- Job: carries the sockets through which a robot arm's base gets power, signals and air, and closes the lower part of the opening behind them.
- Datum: centre of a recess in the base's rear face, 132 wide × 166 high, corners R10.5. A separate lid fills the recess above v = 10.
- Base threads: M4 at (±59, −75) and (±59, 2). The opening behind spans u = ±52, v = −69 to 4.
- Power socket: flange 50.8 square, four screws at 39.7 pitch, barrel Ø41.3.
- Signal socket: flange 41.3 square, four screws at 31.8 pitch, barrel Ø31.8.
- Both flanges are 3 thick with holes for M3.
- Two M12 bulkheads, 15 across flats, with 18 mm nuts behind.
- One M4 earth connection that bonds the plate.
- Load: plugs pushed and pulled by hand.
- Indoors, oil mist. 200 a year.

The plate has to be conductive, flat and stiff enough for plugs, so I use 3 mm DC01 sheet, laser-cut and zinc plated. It needs no bends. Three millimetres also gives an M3 thread six turns, so the eight socket screws go straight into the plate without nuts behind it.

The outline is 131 mm wide and runs from v = −82.5 to 9.5, which leaves half a millimetre in the recess and at the lid's seam. The two sockets sit side by side at (28, −24) and (−19, −21). Their flanges are then 1 mm apart, and both barrels fall inside the base's opening. Their holes are 0.7 mm over the barrels.

The two bulkheads go below the signal socket, in 12.2 mm holes 24 mm apart, so their 18 mm nuts clear each other. The earth screw has its own 4.5 mm hole at (12, −61). Four more such holes take the M4 screws to the base.

The model, in CadQuery:

```python
"""Connector plate."""

import cadquery as cq

CLEARANCE = {3: 3.4, 4: 4.5, 5: 5.5, 6: 6.6, 8: 9, 10: 11}  # ISO 273 medium holes


def both(points):
    """Each point, and its mirror image across the second axis."""
    return [(side * u, v) for u, v in points for side in (1, -1)]


PANEL_SIZE = (131, 165)
PANEL_T = 3
PANEL_CORNER = 10
PANEL_SEAM = 10
PANEL_TAPS = both([(59, -75), (59, PANEL_SEAM - 8)])
POWER_SOCKET, SIGNAL_SOCKET = ((28, -24), 50.8, 39.7, 41.3, 44.5), ((-19, -21), 41.3, 31.8, 31.8, 34.9)
PORT_HOLE = 12.2
BASE_PORTS = [(-15, -56), (-39, -56)]
EARTH_STUD = (12, -61)

bottom, top = -PANEL_SIZE[1] / 2, PANEL_SEAM - 0.5

plate = (
    cq.Workplane("XY")
    .center(0, (bottom + top) / 2)
    .rect(PANEL_SIZE[0], top - bottom)
    .extrude(PANEL_T)
    .edges("|Z and <Y")
    .fillet(PANEL_CORNER)
    .edges("|Z and >Y")
    .fillet(1)
    .faces(">Z")
    .workplane(origin=(0, 0, 0))
    .pushPoints([*PANEL_TAPS, EARTH_STUD])
    .hole(CLEARANCE[4])
    .pushPoints(BASE_PORTS)
    .hole(PORT_HOLE)
)

for at, _, pitch, body, _ in (POWER_SOCKET, SIGNAL_SOCKET):
    plate = (
        plate.faces(">Z")
        .workplane(origin=(*at, 0))
        .hole(body + 0.7)
        .rarray(pitch, pitch, 2, 2)
        .hole(3)
    )

result = plate
```
